The drum-shaped ABS cover of a hospital machine is split into two halves, with a 1 mm gap at each side. Disinfectant that enters the gap must be led down the wall, away from the electrics.

Needed: 400 a year, two for each cover.

- Inside profile of the cover, as radius and height above the floor in mm: (268, 135), (266, 249), (245, 269), (200, 273.5); the two middle corners are rounded by 6 and 9.
- It stays with the back half; the front half must slide over it and come off again.
- A round plate of radius 200 lies under the cover's top, and a foam seal there reaches out to radius 202.5.
- The steel base plate's top is at height 151.
- No load but the fitter's hand.

The part is a strip that backs the gap from seal to base. Its outer edge follows the cover's inside, 0.1 mm clear, and it is routed flat from 10 mm ABS sheet, so the curve needs no mould. A laser would melt and char ABS of this thickness, and give off hydrogen cyanide. ABS also bonds well to the ABS cover.

Set centrally on the seam, the 10 mm thickness leaves 4.5 mm under each half beyond the gap: one side to glue to the back half, the other for the front half to lap onto.

The strip is 8 mm deep on the wall and 8.8 mm under the top. It starts at radius 202, which clears the round plate by 2 mm and still touches the foam, so no path stays open between them. It ends 2 mm above the base plate.

The model, in build123d:

```python
"""Seam rib. Bonded under the edge of the back half with methacrylate, which fills 2 mm; the front half laps onto it"""

import math
from build123d import *

CASTER_H = 139
CHASSIS_T = 12
FLOOR = CASTER_H + CHASSIS_T  # top of the chassis
DRUM_R, DRUM_Z, DRUM_DRAFT, COVER_WALL = 271, 135, 1, 3
SHOULDER_Z, CROWN_R, CROWN_Z = 250, 246, 272
COVER_LAND_R = 200
COVER_LIFT = 0.5
RIB_R, RIB_W = 202, 8  # ribs under the seams lead wiping fluid down the wall
BLOCK_T = 10
LOWER_TOP = 273


def half_section(*points, rounds=()):
    """A profile of (radius, z) points to revolve about z; rounds are (index of a corner, radius)."""
    with BuildSketch(Plane.XZ, mode=Mode.PRIVATE) as sketch:
        with BuildLine():
            Polyline(*points, close=True)
        make_face()
        for k, r in rounds:
            fillet(sketch.vertices().sort_by_distance((*points[k], 0))[0], r)
    return sketch.sketch


def drum_radius(z):
    return DRUM_R - (z - DRUM_Z) * math.tan(math.radians(DRUM_DRAFT))


def drum_section(inset, bottom):
    """The drum as a solid, its faces set in by inset; z is the height above the floor."""
    land = LOWER_TOP + COVER_LIFT + COVER_WALL - inset
    slope = math.atan2(CROWN_Z - SHOULDER_Z, drum_radius(SHOULDER_Z) - CROWN_R)
    shoulder_z, crown_r = SHOULDER_Z - inset * math.tan(math.pi / 4 - slope / 2), CROWN_R - inset * math.tan(slope / 2)
    return half_section((0, bottom), (drum_radius(bottom) - inset, bottom), (drum_radius(shoulder_z) - inset, shoulder_z), (crown_r, CROWN_Z - inset), (COVER_LAND_R, land), (0, land),
                        rounds=((2, 9 - inset), (3, 12 - inset)))


def rib_blank():
    """x is the radius from the tower's axis, y the height above the floor."""
    inside = Plane.XZ.to_local_coords(drum_section(COVER_WALL + 0.1, DRUM_Z))
    with BuildSketch(mode=Mode.PRIVATE) as blank:
        add(inside)
        add(Pos(-RIB_W, -RIB_W) * inside, mode=Mode.SUBTRACT)
        with Locations((RIB_R, FLOOR + 2)):
            Rectangle(DRUM_R, LOWER_TOP, align=Align.MIN, mode=Mode.INTERSECT)
    return blank.sketch


with BuildPart() as rib:
    extrude(rib_blank(), BLOCK_T, dir=(0, 0, 1))

result = rib.part
```
